A service walkway runs above the machine's side frame and overhangs it. We need the upright supports that stand across the frame at 1,000 mm spacing.

Datum is the frame's centreline and its flat top. The frame's top plate reaches 342.9 mm outward, and the edge of a 38 mm skin lies beyond it. The deck plate's underside is 339 mm up. A 101.6 mm square edge beam lies along the outside, with its inner face 638.4 mm out and its top level with the deck's underside. A second such beam lies on the inner side, with its near face 150 mm in from the centreline.

Each support carries about 1 m of a 900 mm wide deck at 2 kN/m2. People walk on it only with the machine stopped. Make 18 a year.

Each stool has to fill the space between frame and deck and hold two beams at the right height. One flat plate on edge does all of it, laser cut from 12.7 mm S235 with no folds.

The top edge is straight and carries the deck from 150 mm inside the centreline to 638.4 mm outside. The foot stands on 493 mm of the frame's top plate, right up to that plate's edge. From there the lower edge slopes up to the outer end, which is 101.6 mm high to match the edge beam welded to it. The inner end is upright, for the other beam.

The load is small: 1.8 kN, even if all of it acted at the tip 295 mm beyond the foot, bends the 339 mm deep plate with about 2 MPa. The thickness is there for welding and for standing steady at erection, not for strength.

The part in build123d (millimetres):

```python
"""Deck stool. X counts from the frame's centreline; Z = 0 lies 3810 mm below the frame's flat top."""

from build123d import *

T10 = 9.53
T13 = 12.7
WALL_X = 2360  # from the machine's middle to the frame's centreline
GAP = 685.8
FLOOR_Z = 150
ROW_H = 1220
TOP_Z = FLOOR_Z + 3 * ROW_H
EDGE_BEAM = 101.6
REAR_DECK_X = 3100
STOOL_IN = 150
TANK_Z = 2060
TANK_H = 2070
TANK_TOP = TANK_Z + TANK_H + 2 * T10
CROSSWISE = Plane((0, 0, 0), x_dir=(1, 0, 0), z_dir=(0, -1, 0))  # sketch axes are X and Z
reach = REAR_DECK_X - WALL_X - EDGE_BEAM

with BuildPart() as part:
    with BuildSketch(CROSSWISE):
        Polygon((-STOOL_IN, TOP_Z), (GAP / 2, TOP_Z), (reach, TANK_TOP - EDGE_BEAM), (reach, TANK_TOP), (-STOOL_IN, TANK_TOP), align=None)
    extrude(amount=T13 / 2, both=True)

result = part.part
```
